Needed: strain relief where the floating cable enters a pool cleaner.

- Cable: round, 9 mm across, two cores, upright at this point. It must not slide in the part.
- Seat: a plastic plate from z 224.4 to 228.6 (heights above the floor), with an 11.4 mm round notch on the cable's axis. The notch is open to one side through a mouth 10.4 mm wide. The part goes in through this mouth and must stay there by itself.
- Above the plate the opening is 14.4 mm across and widens slowly.
- Below it, a flat face 16.6 mm across surrounds the notch. On the side away from the mouth the plastic round the plate slopes down into this face's circle: from 6.6 mm off the axis it hangs lower than the face, by 0.8 mm at 8 mm.
- Load: 150 N upward, when someone hauls the robot out by its cable.
- The cable swings in all directions above the seat for years, in sun and pool water.
- 30,000 a year.

A clamp could nick the jacket and let water in, so the sleeve is moulded straight onto the cable. TPU is flexible and tough. It must be a black polyether grade, since polyester ones break down in water over the years, and the black keeps the sun out. It grips the jacket over 63.6 mm: 150 N on 1,800 mm² is only 0.08 MPa. Even so it takes a true bond, so the jacket must be TPU too; on one that it doesn't fuse with, the sleeve could slide.

The pull goes into a flange under the plate, 16 mm across and 4 mm thick. The notch's mouth leaves 63 % of its circle under the plate, so where it meets the neck it shears at 150/(0.63 x π x 11.4 x 4) = 1.7 MPa. On the side away from the mouth the slope beside the plate overlaps the flange's edge by up to 0.8 mm. Before the parts are made, that slope must be cut back level with the flat face, out to 8.3 mm from the axis.

The neck is 11.4 mm across and as long as the plate is thick. It squeezes by 1 mm through the notch's mouth and springs out behind it, so it stays in place without a fastener. A 14 mm shoulder above the plate keeps the sleeve from dropping.

Above that the sleeve runs up to z 284 and tapers to 10.6 mm at its rounded tip. These 55 mm spread the bend and keep it away from the plate's edge. A small bead rings the sleeve at z 254, and from there the taper is even. By 10.6⁴ - 9⁴ against 14⁴ - 9⁴, the tip's wall of 0.8 mm has a fifth of the shoulder's stiffness. A tip of 12.2 mm would still have half of it, so the cable would bend sharply where the sleeve ends, and its cores would tire there. The seat's cut-back slope isn't in the model, which shows only the sleeve.

CAD program (CadQuery, mm):

```python
"""Cable sleeve. Moulded onto the cable's jacket over 64 mm. Its flange lies under the seat's plate and takes the cable's pull."""

import cadquery as cq

CABLE_D = 9
SLEEVE_BEAD_Z = 254
SLEEVE_TOP = 284
SLEEVE_SEAT = (224.4, 228.6)
SLEEVE_NECK_D = 11.4
SLEEVE_FLANGE = (16, 4)

r, neck, (low, high), bead = CABLE_D / 2, SLEEVE_NECK_D / 2, SLEEVE_SEAT, SLEEVE_BEAD_Z
flange, foot = SLEEVE_FLANGE[0] / 2, low - SLEEVE_FLANGE[1]
bead_r = 7.3

sleeve = (
    cq.Workplane("XZ")
    .polyline([
        (r, foot), (flange, foot), (flange, low), (neck, low), (neck, high), (7, high),
        (6.6, bead - 1), (bead_r, bead), (6.4, bead + 1), (5.3, SLEEVE_TOP), (r, SLEEVE_TOP),
    ])
    .close()
    .revolve(360, (0, 0, 0), (0, 1, 0))
)

# Outer edges of the flange's foot, the bead and the top
sleeve = sleeve.faces("<Z").edges(cq.selectors.RadiusNthSelector(-1)).fillet(0.6)
sleeve = sleeve.edges("%CIRCLE").filter(lambda e: abs(e.radius() - bead_r) < 1e-3).fillet(0.5)
sleeve = sleeve.faces(">Z").edges(cq.selectors.RadiusNthSelector(-1)).fillet(0.6)

result = sleeve
```
